The knob links a pipette's button cap to its volume shaft and passes on both push and turn. Heights are from the adjusting nut's top face at rest. The nut has an 8 mm bore.

- **Shaft:** an 8 mm shoulder, then a key 6 mm in diameter, 5 mm across its flats and 8 mm long, with a 1.8 mm hole in its end.
- **Stop cup:** floor at 7.5 mm, with a 10.4 mm hole and a 12.4 mm bore. The knob landing on this floor ends the measured stroke. Screwed down onto the nut, it must still leave 1.2 mm of stroke.
- **Guide:** a 12.2 mm bore above the cup; travel is up to 19.3 mm.
- **Cap:** an octagonal pocket, 17.2 mm across flats and 3 mm deep, with a rim 2 mm lower. Two beads inside the rim, 0.3 mm proud, snap under the knob's head and hold the cap on. With the cup pressed down 4 mm, the rim must clear the handle's top at 29 mm.

Loads are 50 N of push and about 45 N mm of turning. It meets 70% ethanol and 4 °C. Yearly need: 50,000.

Two stops set the lower end. A 9.4 mm spigot passes through the cup's hole and meets the nut. It is 8.7 mm long: 7.5 mm to the cup's floor plus the 1.2 mm of stroke that must remain. Above it the knob steps out to 12 mm, and this step lands on the floor. The contact ring is 28 mm², so 50 N gives 1.8 MPa.

I mould it in acetal. The guide is acetal too, so wear there is to be tested. The stem is straight, with 0.1 mm a side. A draft of 0.6° would change its radius by 0.2 mm over the 19.3 mm of travel, twice that clearance.

A socket with two flats takes the turning. A 2.2 mm tapping screw clamps a 2.5 mm floor down to the shaft, and the well above it leaves stem walls of 1.6 to 1.9 mm.

The octagonal head starts 39.2 mm above the spigot's end, which keeps the cap 3 mm off the handle at full press. One corner is cut flat, so the gate mark clears the cap.

CAD program (OpenSCAD, mm):

```openscad
// Knob, drawn head up, with z = 0 at the spigot's lower end.
// Names in _Z are heights from the handle's lower rim; the nut's top face at rest is at 85.5 there.
// At the 500 µL drawn here, the spigot's end is 6.3 mm above that face.

$fn = 96;

DRAFT = 0.6;
PLAY = 0.15;
LEAST = 100;
SET = 500;
OVERRUN = 20;
PER_TURN = 100;
PITCH = 1.5;
BLOW_OUT = 4;
STROKE = SET / PER_TURN * PITCH;
SINK = (SET - LEAST + OVERRUN) / PER_TURN * PITCH;
SHOULDER_Z = 85.5;
SHOULDER_T = 2;
CUP_FLOOR = 1.5;
CUP_Z = SHOULDER_Z + SHOULDER_T + BLOW_OUT;
STEM_D = 12;
CAP_Z = 129;
CAP_AF = 19.4;
CAP_WALL = 1.1;
HEAD_AF = CAP_AF - 2 * CAP_WALL;
HEAD_Z = CAP_Z + 2;
HEAD_H = 3;
CORNER_ANGLE = 180 / 8;  // the knob is drawn with a corner of its head toward +x
GATE_FLAT_X = 8.45;
KNOB_Z = SHOULDER_Z + SINK;
SPIGOT_D = 9.4;
SPIGOT_H = CUP_Z + CUP_FLOOR + STROKE - KNOB_Z;
KEY_D = 6;
KEY_AF = 5;
KEY_H = 8;
KNOB_FLOOR = 2.5;
SCREW_D = 2.2;

head = HEAD_Z - KNOB_Z;
eps = 0.01;

// A round key with two flats, narrowing upward by the draft.
module key_room(grow, h) {
    lean = tan(DRAFT);
    r = KEY_D / 2 + grow;
    flat = KEY_AF / 2 + grow;
    low = eps * lean;
    high = -h * lean;
    intersection() {
        translate([0, 0, -eps])
            cylinder(h = h + eps, r1 = r + low, r2 = r + high);
        rotate([90, 0, 90])
            linear_extrude(2 * KEY_D, center = true)
                polygon([
                    [-flat - low, -eps], [flat + low, -eps],
                    [flat + high, h], [-flat - high, h]
                ]);
    }
}

// screw well from above, key socket from below
module knob_rooms() {
    floor = KEY_H + KNOB_FLOOR;
    top = head + HEAD_H;
    rotate_extrude()
        polygon([
            [0, floor], [4.1, floor], [4.4, top - 4], [6.2, top - 2],
            [6.3, top], [6.3, top + eps], [0, top + eps]
        ]);
    rotate([0, 0, CORNER_ANGLE])
        key_room(0.05, KEY_H);
    cylinder(h = floor + eps, r1 = SCREW_D / 2 + 2 * PLAY, r2 = SCREW_D / 2 + PLAY);
}

// An octagon with rounded corners, one of them toward +x.
module octagon(across) {
    offset(r = across / 2 - 6.5)
        circle(r = 6.5 / cos(CORNER_ANGLE), $fn = 8);
}

module knob() {
    difference() {
        union() {
            // the stem reaches a little into the head, so that the two fuse
            rotate_extrude()
                polygon([
                    [0, 0], [SPIGOT_D / 2, 0], [SPIGOT_D / 2, SPIGOT_H],
                    [STEM_D / 2, SPIGOT_H], [STEM_D / 2, head - 1.8],
                    [HEAD_AF / 2 - 0.2, head], [HEAD_AF / 2 - 0.2, head + eps],
                    [0, head + eps]
                ]);
            translate([0, 0, head])
                linear_extrude(HEAD_H)
                    octagon(HEAD_AF);
        }
        // one corner is flat, so that the gate's vestige clears the cap
        translate([GATE_FLAT_X, -HEAD_AF / 2, head - eps])
            cube([HEAD_AF, HEAD_AF, HEAD_H + 2 * eps]);
        knob_rooms();
    }
}

knob();
```
